A small flat mirror hangs in the middle of a telescope's tube. This part joins its holder to four thin vanes. Datum: the tube's axis, at the vanes' mid-height.

- Vanes: steel strips 0.5 mm thick and 12 mm high, on edge, a quarter turn apart, their mid-planes through the axis. Each has a 3.1 mm hole 17.7 mm from the axis and ends 3 mm nearer. They are pulled tight from outside, and the pull must not twist the hub.
- Holder: 30 mm across, with a flat top 10 mm behind the datum and an M4 thread in its centre. With the mirror it weighs about 0.13 kg.
- The user must be able to tilt the holder finely and fix it, working from the tube's mouth, 38 mm in front.
- The mirror already shades a 47 mm circle, centred 2.2 mm off the axis. Shade no more.
- Dew. 3,000 a year.

Shade sets the diameter: 42 mm, against the mirror's 47 mm. The mirror sits 2.2 mm off the axis, so on one side it covers only 21.3 mm from the axis. The hub's 21 mm radius hides behind that; a 44 mm hub would show 0.7 mm past it, which is more shade than the brief allows.

For a straight pull, each vane must lie on a face that passes the axis by half its thickness. Four notches cut the round bar into a pinwheel, each baring such a face 0.25 mm off the axis. An M3 thread in the face takes the vane's screw, and the open notch leaves room for its head and key. The notches stop 3.8 mm below the top, so a whole disc ties the arms together. Their inner corners are rounded 3.5 mm to suit a milling cutter.

A 4.5 mm centre hole takes a screw that pulls the holder up. Three M4 threads round it, on a 7.5 mm radius, take set screws that push it away. Working one against the other tilts the holder and locks it, all from the front.

It is turned from aluminium bar, milled, tapped in a jig and anodised black. At 3,000 a year that avoids a casting die.

The model, in FreeCAD:

```python
"""Spider hub. Four notches bare faces that point at the axis, so each vane pulls straight."""

import FreeCAD as App
import Part
from FreeCAD import Vector

QUARTERS = (0, 90, 180, 270)
PITCH = {2: 0.4, 3: 0.5, 4: 0.7, 5: 0.8, 6: 1, 8: 1.25, 10: 1.5}
SPIDER_R = 21
SPIDER_TOP = 10
SPIDER_NOTCH = 11
NOTCH_ROUND = 3.5
VANE_H = 12
VANE_T = 0.5
VANE_HOLES = (17.7, 70)
TILT_R = 7.5

Z_AXIS = Vector(0, 0, 1)


def tapped(origin, direction, d, depth):
    """Blind threads, drilled three pitches deeper."""
    start = origin - direction
    thread = Part.makeCylinder(d / 2, depth + 1, start, direction)
    drill = Part.makeCylinder((d - PITCH[d]) / 2, depth + 3 * PITCH[d] + 1, start, direction)
    return thread.fuse(drill)


bottom = Vector(0, 0, -VANE_H / 2)
hub = Part.makeCylinder(SPIDER_R, SPIDER_TOP + VANE_H / 2, bottom)
hub = hub.cut(Part.makeCylinder(4.5 / 2, SPIDER_TOP + VANE_H / 2, bottom))

notch = Part.makeBox(
    30 - SPIDER_NOTCH,
    30 + VANE_T / 2,
    VANE_H + 0.2,
    Vector(SPIDER_NOTCH, -VANE_T / 2, -VANE_H / 2),
)
inner_corner = [
    e for e in notch.Edges
    if all(v.X < SPIDER_NOTCH + 1 and v.Y < 0 for v in e.Vertexes)
]
notch = notch.makeFillet(NOTCH_ROUND, inner_corner)
vane_screw = tapped(Vector(VANE_HOLES[0], -VANE_T / 2, 0), Vector(0, -1, 0), 3, 5.5)

for angle in QUARTERS:
    hub = hub.cut(notch.rotated(Vector(0, 0, 0), Z_AXIS, angle))
    hub = hub.cut(vane_screw.rotated(Vector(0, 0, 0), Z_AXIS, angle))

tilt_screw = Part.makeCylinder(
    4 / 2, SPIDER_TOP + VANE_H / 2 + 2, Vector(TILT_R, 0, -VANE_H / 2 - 1)
)
for angle in (45, 165, 285):
    hub = hub.cut(tilt_screw.rotated(Vector(0, 0, 0), Z_AXIS, angle))

result = hub.removeSplitter()
Part.show(result)
```
